This part holds the outer end of a hand-cranked screw that moves a 430 kg station along the bed of a tenoning machine. It takes the screw's thrust in both directions. The datum is the outer face of the bed's end wall, on the screw's axis.

- The iron wall is 25 mm thick and has a 30 mm hole. It ends 21 mm above the axis, but is wide to both sides.
- The screw has a 28 mm shoulder at 1 mm outside the wall, then a 20 mm journal. A thread M20 x 1 for a 10 mm wide lock nut runs from 27 to 41 mm.
- Two ball thrust bearings, 20 x 35 x 10 mm, go between shoulder and lock nut, one for each direction. Their fixed washers centre themselves on the balls.
- Thrust is 630 N either way, at hand speed.
- Indoor workshop with wood dust.
- 120 a year.

Thrust in both directions needs a fixed web with a bearing on each side. The web is 7 mm thick. With the two bearings it places the lock nut's face 28 mm from the wall, 1 mm past the start of the thread, so the nut can tighten.

The bearing seats are 35.5 mm wide for 35 mm washers, which leaves them free to centre themselves. The web's bore, 20.1 mm, keeps the screw in line. The inner seat is 11 mm deep, so the turning washer stays 1 mm off the wall.

The wall ends just above the axis, so the flange spreads sideways: 106 x 52 mm, with two M10 bolts 38 mm from the axis. Their seats are spot-faced 2 mm into the cast skin.

A flange with a 44 mm boss suits a small sand casting in grey iron, with 2 degrees of draft from a parting at the sole. Bore and inner seat are machined together with the sole, which squares them to the wall.

The model, in build123d:

```python
"""Bearing block."""

import math
from functools import cache
from typing import NamedTuple
from build123d import *

PLAY = 0.05  # running clearance of machined faces
CLEAR = {4: 4.5, 5: 5.5, 6: 6.6, 8: 9, 10: 11, 12: 13.5, 16: 17.5}  # ISO 273 clearance holes
DRILL_POINT = 140
DRAFT, SPOT = 2, 2  # degrees on sand castings; depth of spot faces in cast skin
LENGTH_JOURNAL = 20
THRUST_H = 10
THRUST_SEAT_D = 35.5
BLOCK_L, BLOCK_D, BLOCK_FLANGE, BLOCK_BOLT_Y = 28, 44, 12, 38
X, Y, Z = Vector(1, 0, 0), Vector(0, 1, 0), Vector(0, 0, 1)


def about(width, middle=0):
    return middle - width / 2, middle + width / 2


def outline(plane, points):
    """A closed polygon on a plane; a third number rounds that corner."""
    with BuildSketch(plane) as sketch:
        with BuildLine():
            Polyline(*[p[:2] for p in points], close=True)
        make_face()
        for u, v, radius in (p for p in points if len(p) == 3):
            fillet(sketch.vertices().sort_by_distance((u, v, 0))[0], radius)
    return sketch.sketch


def across(axis, level):
    """The plane square to an axis, whose points are (y, z), (x, z) or (x, y)."""
    return {X: Plane.YZ.offset(level), Y: Plane.XZ.offset(-level), Z: Plane.XY.offset(level)}[axis]


def prism(axis, span, points, mode=Mode.ADD, draft=0):
    """An outline extruded over a span of an axis."""
    extrude(outline(across(axis, span[0]), points), abs(span[1] - span[0]), dir=axis * math.copysign(1, span[1] - span[0]), taper=draft, mode=mode)


def turned(points, mode=Mode.ADD):
    """A profile of (diameter, z) points revolved about z."""
    revolve(outline(Plane.XZ, [(p[0] / 2, *p[1:]) for p in points]), Axis.Z, mode=mode)


def corners(u, v, radius):
    return [(u[0], v[0], radius), (u[1], v[0], radius), (u[1], v[1], radius), (u[0], v[1], radius)]


class Holes(NamedTuple):
    """Like holes: the middles of their mouths, the way into the metal, and their finished diameter and depth."""

    kind: str  # drilled, tapped or reamed; with a flat floor, sunk or (as a fit) bored
    places: list
    way: Vector
    d: float
    depth: float
    blind: bool = False
    pitch: float = 0
    point: float = DRILL_POINT
    lead: float = 0  # chamfer at the mouth

    def pilot(self):
        """Diameter, full depth and length of point of the drill that starts the hole."""
        under, past = {"tapped": (self.pitch, 2 * self.pitch), "reamed": (0.2, 2)}.get(self.kind, (0, 0))
        d = round(self.d - under, 1)
        return d, self.depth + past * self.blind, d / 2 / math.tan(math.radians(self.point / 2))


def clearance(places, way, screw, depth):
    return Holes("drilled", places, way, CLEAR[screw], depth)


def drill(table):
    for row in table.values():
        d, depth, point = row.pilot()
        floor = [(d, row.depth), (d, depth), (0, depth + point)] if row.blind else [(0, row.depth)]
        with BuildPart(mode=Mode.PRIVATE) as hole:
            turned(list(dict.fromkeys([(0, 0), (row.d + 2 * row.lead, 0), (row.d, row.lead), (row.d, row.depth), *floor])))
        with Locations(*[Plane(p, z_dir=row.way).location for p in row.places]):
            add(hole.part, mode=Mode.SUBTRACT)


BLOCK_H = BLOCK_L - 1
BLOCK_HOLES = {
    "journal": Holes("reamed", [(0, 0, 0)], Z, LENGTH_JOURNAL + 2 * PLAY, BLOCK_H),
    "inner thrust bearing": Holes("sunk", [(0, 0, 0)], Z, THRUST_SEAT_D, THRUST_H + 1, lead=0.5),
    "bolts": clearance([(0, y, 0) for y in about(2 * BLOCK_BOLT_Y)], Z, 10, BLOCK_FLANGE + SPOT),
    "outer thrust bearing": Holes("sunk", [(0, 0, BLOCK_H)], -Z, THRUST_SEAT_D, THRUST_H - 1, lead=0.5),
    "bolt seats": Holes("sunk", [(0, y, BLOCK_FLANGE + SPOT) for y in about(2 * BLOCK_BOLT_Y)], -Z, 22, SPOT),
}
BLOCK_PLAN = corners(about(BLOCK_D + 8), about(2 * BLOCK_BOLT_Y + 30), 14)


def bossed_plate(plan, thick, places, d, height, stock=0):
    """A small sand casting that is parted at its sole, with stock on the sole and on the bosses."""
    with BuildPart() as casting:
        prism(Z, (-stock, thick), plan, draft=DRAFT)
        with BuildSketch(Plane.XY.offset(thick)):
            with Locations(*places):
                Circle(d / 2)
        extrude(amount=height + stock - thick, taper=DRAFT)
        fillet(casting.faces().filter_by(Plane.XY).sort_by(Axis.Z)[1].edges(), 1.5)
    return casting.part


def bearing_block_casting(stock=0):
    return bossed_plate(BLOCK_PLAN, BLOCK_FLANGE + SPOT, [(0, 0)], BLOCK_D, BLOCK_H, stock)


@cache
def make_bearing_block():
    with BuildPart() as block:
        add(bearing_block_casting())
        drill(BLOCK_HOLES)
    return block.part


result = make_bearing_block()
```
